The knee motor of a walking robot turns the shin through this arm, with up to 130 N m. Motor output and shin side lie in one plane: round the knee axis the output has six M5 threads and three 5 mm pins, 2.5 mm proud, on a 46 mm circle (threads every 60 degrees, two of them level with the axis; pins every 120 degrees, one of them straight above it), and 61 mm below the axis the shin has three M5 threads 20 mm apart, with two 4 mm pins standing 5.5 mm proud midway between them, whose spacing can't be relied on to a few hundredths. A cover lies flat over the outside and screws to the arm with two M3 screws 44 mm below the axis, 22 mm to either side; make 400 a year.

Torque comes in by pins and leaves by pins, so what matters is metal round them. I mill an 8 mm plate of 7075: a 76 mm round end about the axis, running into a straight end 62 mm wide that stops 68 mm below.

At the output each pin carries 130 / (3 × 0.023) = 1.9 kN, about 150 MPa on its 2.5 mm of length. At the shin the worst case is the whole couple on two pins 20 mm apart: 6.5 kN each, or 295 MPa over 5.5 mm, still within what 7075 bears.

Two close round holes would need a matched spacing. So one is reamed and the other is a slot, 5 mm along the row and 4.04 mm across it, which still takes the couple. The M5 screws have button heads, 2.75 mm high, sunk 4 mm at the output and 3 mm at the shin, to let the cover lie flat. A 30 mm hole opens the middle.

The part in FreeCAD (millimetres):

```python
"""Knee drive arm, drawn flat: z is the knee axis, y is up, and the face on the motor and the shin is z = 0.

With driven = False this makes the arm for the knee's other side, which turns on a bearing. That one has no dowels: it finds its place on the bearing, and is then screwed tight."""

import math
import FreeCAD as App
import Part
from FreeCAD import Vector

CLEAR = {2: 2.4, 2.5: 2.9, 3: 3.4, 4: 4.5, 5: 5.5, 6: 6.6}
SPOT = {2: 4.5, 2.5: 5.5, 3: 6.2, 4: 8, 5: 10}  # counterbores
LEAD_IN = 0.3
PINNED = 0.02
DOWEL_SLOT = (5, 4 + 2 * PINNED)  # takes the second of two dowels, so that their pitch needn't match
PIN_PROUD = 2.5
MEDIUM_IDLER = (20, 32, 7)  # 6804: bore, outside, width
LARGE_OUT = (46, 5, 5)  # bolt circle, thread, dowel
KNEE_ARM = (38, 31, 8)
KNEE_END = 68
KNEE_SCREWS = (-20, 0, 20)
KNEE_SCREW_R = 61
KNEE_DOWELS = (-10, 10)
UP = Vector(0, 0, 1)
DOWN = Vector(0, 0, -1)


def circle_of(d, count, start=None):
    """Evenly spaced points, by default symmetric about both axes with none on x."""
    start = 180 / count if start is None else start
    return [(d / 2 * math.cos(a), d / 2 * math.sin(a)) for a in (math.radians(start + 360 * k / count) for k in range(count))]


def belt(wheels):
    """A face wrapped anticlockwise round circles (x, y, radius)."""
    runs = []
    for (x0, y0, r0), (x1, y1, r1) in zip(wheels, wheels[1:] + wheels[:1]):
        a = math.atan2(y1 - y0, x1 - x0) - math.acos((r0 - r1) / math.hypot(x1 - x0, y1 - y0))
        runs.append((a, Vector(x0 + r0 * math.cos(a), y0 + r0 * math.sin(a), 0), Vector(x1 + r1 * math.cos(a), y1 + r1 * math.sin(a), 0)))
    edges = []
    for k, ((x, y, r), (a, start, end)) in enumerate(zip(wheels, runs)):
        before = runs[k - 1]
        turn = (a - before[0]) % math.tau
        mid = Vector(x + r * math.cos(a - turn / 2), y + r * math.sin(a - turn / 2), 0)
        edges.append(Part.Arc(before[2], mid, start).toShape())
        edges.append(Part.LineSegment(start, end).toShape())
    return Part.Face(Part.Wire(edges))


def lobe(radius, half, length, corner=4):
    """The arm's outline: round about the axis, and square where it meets the shin, at -y."""
    return belt([(0, 0, radius), (corner - half, corner - length, corner), (half - corner, corner - length, corner)])


def drilled(place, d, depth, way=DOWN):
    """A cutter that goes down from its place, or another way, as do the others below."""
    return Part.makeCylinder(d / 2, depth, place, way)


def blind(place, d, depth, way=DOWN, point=0.18):
    tip = Part.makeCone(d / 2, 0, point * d, place + way * depth, way)
    return drilled(place, d, depth, way).fuse(tip)


def counterbored(place, m, sunk, depth):
    return drilled(place, SPOT[m], sunk).fuse(drilled(place, CLEAR[m], depth))


def located(place, d, depth):
    """Slips over a dowel."""
    return drilled(place, d + PINNED, depth)


def dowel_slot(x, y):
    length, width = DOWEL_SLOT
    return belt([(x + k * (length - width) / 2, y, width / 2) for k in (-1, 1)])


def seat(place, d, depth, way=DOWN, lead=LEAD_IN):
    """A bore with a lead-in."""
    return drilled(place, d, depth, way).fuse(Part.makeCone(d / 2 + lead, d / 2, lead, place, way))


def output_holes(out, floor, thick):
    """Screw and dowel holes of a piece that lies on an output flange, whose face is z = 0."""
    circle, thread, dowel = out
    screws = [counterbored(Vector(x, y, thick), thread, thick - floor, thick) for x, y in circle_of(circle, 6, 0)]
    dowels = [blind(Vector(x, y, 0), dowel, PIN_PROUD + 1, UP) for x, y in circle_of(circle, 3, 90)]
    return screws + dowels


def idler_seat(bearing, depth=0.5):
    _, od, width = bearing
    return [
        seat(Vector(0, 0, 0), od - PINNED, width, UP),  # N7
        drilled(Vector(0, 0, 0), od - 4, width + depth, UP),
    ]


KNEE_HOLES = [(x, -KNEE_SCREW_R) for x in KNEE_SCREWS]
KNEE_PINS = [(x, -KNEE_SCREW_R) for x in KNEE_DOWELS]
KNEE_CAP_SCREWS = [(-22, -44), (22, -44)]


def knee_shape():
    return lobe(*KNEE_ARM[:2], KNEE_END, 8)


driven = True

thick = KNEE_ARM[2]
arm = knee_shape().extrude(Vector(0, 0, thick))
cutters = [counterbored(Vector(x, y, thick), 5, 3, thick) for x, y in KNEE_HOLES]
cutters += [drilled(Vector(x, y, thick), 3, thick) for x, y in KNEE_CAP_SCREWS]
if driven:
    cutters.append(located(Vector(*KNEE_PINS[0], thick), 4, thick))
    cutters.append(dowel_slot(*KNEE_PINS[1]).extrude(Vector(0, 0, thick)))
    cutters += output_holes(LARGE_OUT, 4, thick)
    cutters.append(drilled(Vector(0, 0, thick), 30, thick))
else:
    cutters += idler_seat(MEDIUM_IDLER, 1)
for cutter in cutters:
    arm = arm.cut(cutter)

result = arm.removeSplitter()
Part.show(result)
```
